A hub motor's fixed axle, 16 mm in diameter, lies in a block 34 mm long and 48 mm wide, with a flat facing up, 7 mm above the axis. Something must press on that flat so that the axle can't turn under 15 N m of peak torque. The block ends 2 mm below the flat and has four 6.6 mm through holes at 20 mm along the axle and 32 mm across. Fasteners can be driven only from below, where their heads seat 39 mm under the flat. Overhead, a rubber bump stop hangs 21 mm above the flat and will strike this piece; the wheel should rise at least 5 mm before that. Indoor use, 600 a year.

Since screws come from below, this piece has to be their nut. I mill a plain block of 6061-T6, 34 × 48 mm to match the one beneath, and tap four M6 holes through it at 20 × 32 mm. M6 × 50 screws leave 11 mm of thread in it, nearly twice their diameter, which suits aluminium.

The flat is 7.7 mm wide, so 15 N m tries to lift the cap at a lever of 3.9 mm. That takes 3.9 kN of clamping, and four M6 screws at about 5 kN each give 20 kN. The 2 mm gap to the block ensures that all of it lands on the flat.

A height of 14.5 mm covers the screw ends and leaves 6.5 mm of free rise. The bump stop lands on the plain top, between the screw holes. It is anodised black.

The part in OpenSCAD (millimetres):

```openscad
// Axle cap. It bears on the axle's flat, 2 clear of the block.

$fn = 96;

BLOCK_W = 34;
BLOCK_L = 48;
CAP_H = 14.5;
CLAMP_SCREWS = grid(20, 32);

eps = 0.01;

// The four corners of a hole pattern of x by y.
function grid(x, y, centre = [0, 0]) =
    [for (j = [-1, 1], i = [-1, 1]) centre + [i * x / 2, j * y / 2]];

// Through holes in a wall that stands on z = 0.
module holes(places, d, reach = 8) {
    for (p = places)
        translate([p[0], p[1], -eps])
            cylinder(d = d, h = reach + 2 * eps);
}

// A box that stands on the origin.
module block(size) {
    translate([-size[0] / 2, -size[1] / 2, 0])
        cube(size);
}

difference() {
    block([BLOCK_W, BLOCK_L, CAP_H]);
    holes(CLAMP_SCREWS, 6, reach = CAP_H);
}
```
